- An open-topped cable channel along the top of a guard; the right-hand one of two.
- Datum: the first post's centre, on the post caps' top face; x to the right, y to the rear.
- Posts at x = 0, 900 and 1,335. Each cap is 130 mm square and has M8 threads at ±50 in x and y, and a 45 mm hole for cables down the post.
- The left-hand channel ends at x = -523. It is 100 mm high and reaches from y = -112 to 83; the two must line up.
- Cables drop into the first post, and leave to the rear beyond x = 1,200.
- A cabinet stands from x = 1,500.
- Load: 4 kg of cable a metre, and 500 N from a hand anywhere.
- 40 a year.

The neighbour gives the section: 195 wide and 100 high. One blank of 2 mm DC01 is cut by laser and folded up at the front, the rear and the right end. The left end stays open, 1 mm from the neighbour.

It is 1,912 mm long, and its left end overhangs the first post's cap by 457 mm. With 500 N there, the U section (about 10,900 mm³) sees 500 x 457 / 10,900 = 21 MPa, so no bracket is needed between posts.

The rear wall stops 175 mm short of the right end, which makes the way out for the cables. A 96 x 56 mm opening over the first post leads others down.

Six 9 mm holes take the screws. The first two posts use their rear pair of threads. At the last post the right-hand pair would lie 3 mm from the end wall, so the left-hand pair is used.

The part in CadQuery (millimetres):

```python
"""Front duct right. The datum, the first post's centre on its cap, lies at x = 475, y = 62, z = 0 here."""

import cadquery as cq

BOLTS = 50
FRONT_Y = 62
POSTS = (475, 1375, 1810)
T, H = 2, 100
FRONT, BACK = -50, 145
SPLIT, RIGHT, MOUTH = -47, 1865, 1690
EDGE_BREAK = 0.3  # on cut edges that a hand meets; blanks that are too large to tumble are brushed on both sides
CLEAR = {8: 9}


def bend_radius(t):
    return t if t < 8 else 1.5 * t


def folded(plane, origin, foot, wall, length):
    """Sheet with a floor that runs from foot to wall and a bend up into the wall."""
    way = 1 if foot > wall else -1
    bend = bend_radius(T) + T
    return (
        cq.Workplane(plane, origin=origin)
        .moveTo(foot, 0)
        .lineTo(wall + way * bend, 0)
        .tangentArcPoint((wall, bend), relative=False)
        .lineTo(wall, H)
        .lineTo(wall + way * T, H)
        .lineTo(wall + way * T, bend)
        .tangentArcPoint((wall + way * bend, T), relative=False)
        .lineTo(foot, T)
        .close()
        .extrude(length)
    )


def is_cut(face):
    """Whether a face is a cut edge of the sheet, as narrow as the sheet is thick."""
    return 2 * face.Area() < T * sum(edge.Length() for edge in face.Edges())


def is_rim(edge):
    """Whether an edge of a cut face runs along the sheet, not across its thickness."""
    return edge.Length() > T + 0.01 or round(edge.Center().z, 3) in (0, T)


def duct_screws(x, y):
    if x != POSTS[-1]:
        return [(x + way * BOLTS, y + BOLTS) for way in (-1, 1)]
    return [(x - BOLTS, y + way * BOLTS) for way in (-1, 1)]


last = RIGHT - 3 * T
front_sheet = folded("YZ", (SPLIT, 0, 0), BACK - 3 * T, FRONT, last - SPLIT)
back_sheet = folded("YZ", (SPLIT, 0, 0), FRONT + 20, BACK, MOUTH - SPLIT)
end_sheet = folded("XZ", (0, BACK, 0), MOUTH + T, RIGHT, BACK - FRONT - 3 * T)

window = (
    cq.Workplane("XY", origin=(POSTS[0], FRONT_Y + 8, 0))
    .rect(96, 56)
    .extrude(T)
    .edges("|Z")
    .fillet(3)
)

part = front_sheet.union(back_sheet).union(end_sheet).cut(window)

# Chamfers the sheet's cut edges on both sides; small holes, for screws, stay square.
part = part.faces().filter(is_cut).edges().filter(is_rim).chamfer(EDGE_BREAK)

screws = (
    cq.Workplane("XY")
    .pushPoints([point for x in POSTS for point in duct_screws(x, FRONT_Y)])
    .circle(CLEAR[8] / 2)
    .extrude(T)
)

result = part.cut(screws)
```
